The rod carries the force of a 20 mm air piston to the user's load. Measure everything from its outer tip.

- Load end: M6 × 1, 12 mm of thread, 14 mm long in all.
- Behind that it runs as 8 f8 in a bronze bush and a rubber lip seal. It is pushed through the seal tip first.
- The cylinder's front face is at 19 mm when retracted; a 6 mm spanner must hold the rod ahead of it.
- The piston has a 6 H7 bore with a 6.6 mm mouth. Its front end must stop at 53.3 mm. Its rear lip, from 71.5 to 73 mm, is pressed inward to lock it.
- An O-ring 4.2 × 1 seals inside the piston's bore.
- Nothing may reach beyond 76 mm.
- Peak force 718 N, either way, in greased, filtered air.

Quantity: 4,000 a year.

A slim round part with a sliding surface suits turning from bright 303 bar, then centreless grinding. I grind to 7.94 mm, and 15 µm of hard chrome brings it to 7.97 mm, within 8 f8.

The inner end steps down to 5.97 mm, and the shoulder at 53.3 mm locates the piston. It bears on 15 mm², so 718 N gives 48 MPa. The 0.2 mm root radius clears the piston's chamfered mouth. A square groove, 1.5 mm wide and 4.8 mm across, takes the lip: 9.9 mm² and 73 MPa.

The O-ring groove is 4.4 mm across, which leaves 0.8 mm for a 1 mm cord, a squeeze of 20%. It is also the smallest section, at 47 MPa.

The flats are 6 mm across and run from 14 to 16.5 mm, which gives a spanner 2.5 mm of grip. A 45° ramp behind them and a 30° cone ahead help the rod through its seal. The rod ends at 74.5 mm, inside the limit.

The part in OpenSCAD (millimetres):

```openscad
// Piston rod. Origin at the tip, the rod along +z.

$fn = 96;
eps = 0.01;

STROKE = 15;  // +1 / 0
OVERTRAVEL = 0.4;
TRAVEL = STROKE + OVERTRAVEL;
DEAD_LENGTH = 46;
LENGTH = DEAD_LENGTH + STROKE;
FRONT_WALL = 18.6;
LEAD_ANGLE = 30;  // between the axis and the cone behind the thread
RING_LIP = 2;
RING_T = 1;
RING_X = LENGTH - RING_LIP - RING_T;
SPIGOT_L = 4.5;
FLANGE_T = 1;
COVER_X = RING_X - FLANGE_T - SPIGOT_L;
BUMPER_T = 2.5;
PISTON_X = FRONT_WALL + TRAVEL + BUMPER_T;  // retracted
PISTON_L = COVER_X - BUMPER_T - PISTON_X;
PISTON_BORE = 6;  // reamed H7
HUB_L = 2.2;
ROD_SIZE = 8;
ROD_PLAY = 0.03;
CHROME_UM = 15;
ROD_D = ROD_SIZE - ROD_PLAY - 2 * CHROME_UM / 1000;  // as ground; the chrome brings it to 8 f8
ROD_PROJECTS = 19;  // retracted
M6 = 6;
THREAD_L = 12;
END_L = 14;
TIP_CHAMFER = 0.7;
CONE_L = 1;  // the cone has the lead angle, and eases the rod through its seal
NECK_D = 4.7;  // thread relief under the nut
FLATS = 6;
FLATS_END = 16.5;  // for a 6 mm spanner; a 45 degree ramp follows
STEM_D = PISTON_BORE - ROD_PLAY;
STEM_R = 0.2;
TAIL_L = 1.5;
TAIL_CHAMFER = 0.3;
// Square groove for the lip, from the piston's rear shoulder, which is 69 mm from the tip
SWAGE_AT = 2.5;
SWAGE_W = 1.5;
SWAGE_D = 4.8;
// From the piston's front shoulder, which is 55.5 mm from the tip, 2.2 mm behind the piston's front end
ROD_GROOVE_Z = 9;
ROD_GROOVE_W = 1.4;
ROD_GROOVE_D = 4.4;
PISTON_ON_ROD = ROD_PROJECTS + PISTON_X;
STEM_AT = PISTON_ON_ROD - HUB_L;
SWAGE_ON_ROD = PISTON_ON_ROD + PISTON_L + SWAGE_AT;
ROD_L = SWAGE_ON_ROD + SWAGE_W + TAIL_L;

r = ROD_D / 2;
stem = STEM_D / 2;
thread_fall = (M6 - NECK_D) / 2;
ramp = ROD_SIZE / 2 - FLATS / 2;

module half() {
    difference() {
        polygon([
            [0, 0],
            [M6 / 2 - TIP_CHAMFER, 0],
            [M6 / 2, TIP_CHAMFER],
            [M6 / 2, THREAD_L],
            [NECK_D / 2, THREAD_L + thread_fall],
            [NECK_D / 2, END_L],
            [r - CONE_L * tan(LEAD_ANGLE), END_L],
            [r, END_L + CONE_L],
            [r, STEM_AT],
            // Fillet at the foot of the stem
            for (i = [0:12])
                let (a = 270 - 90 * i / 12)
                [stem + STEM_R + STEM_R * cos(a), STEM_AT + STEM_R + STEM_R * sin(a)],
            [stem, ROD_L - TAIL_CHAMFER],
            [stem - TAIL_CHAMFER, ROD_L],
            [0, ROD_L]
        ]);
        // Grooves for the piston's lip and for the gasket
        translate([SWAGE_D / 2, SWAGE_ON_ROD])
            square([r, SWAGE_W]);
        translate([ROD_GROOVE_D / 2, PISTON_ON_ROD + ROD_GROOVE_Z])
            square([r, ROD_GROOVE_W]);
    }
}

// Spanner flats, with ramps that let the rod seal ride over them
module flats() {
    for (turn = [0, 180])
        rotate([0, 0, turn])
            rotate([90, 0, 90])
                linear_extrude(height = 2 * ROD_SIZE, center = true)
                    polygon([
                        [FLATS / 2, END_L - eps],
                        [FLATS / 2 + ramp, END_L - eps],
                        [FLATS / 2 + ramp, FLATS_END + ramp],
                        [FLATS / 2, FLATS_END]
                    ]);
}

difference() {
    rotate_extrude() half();
    flats();
}
```
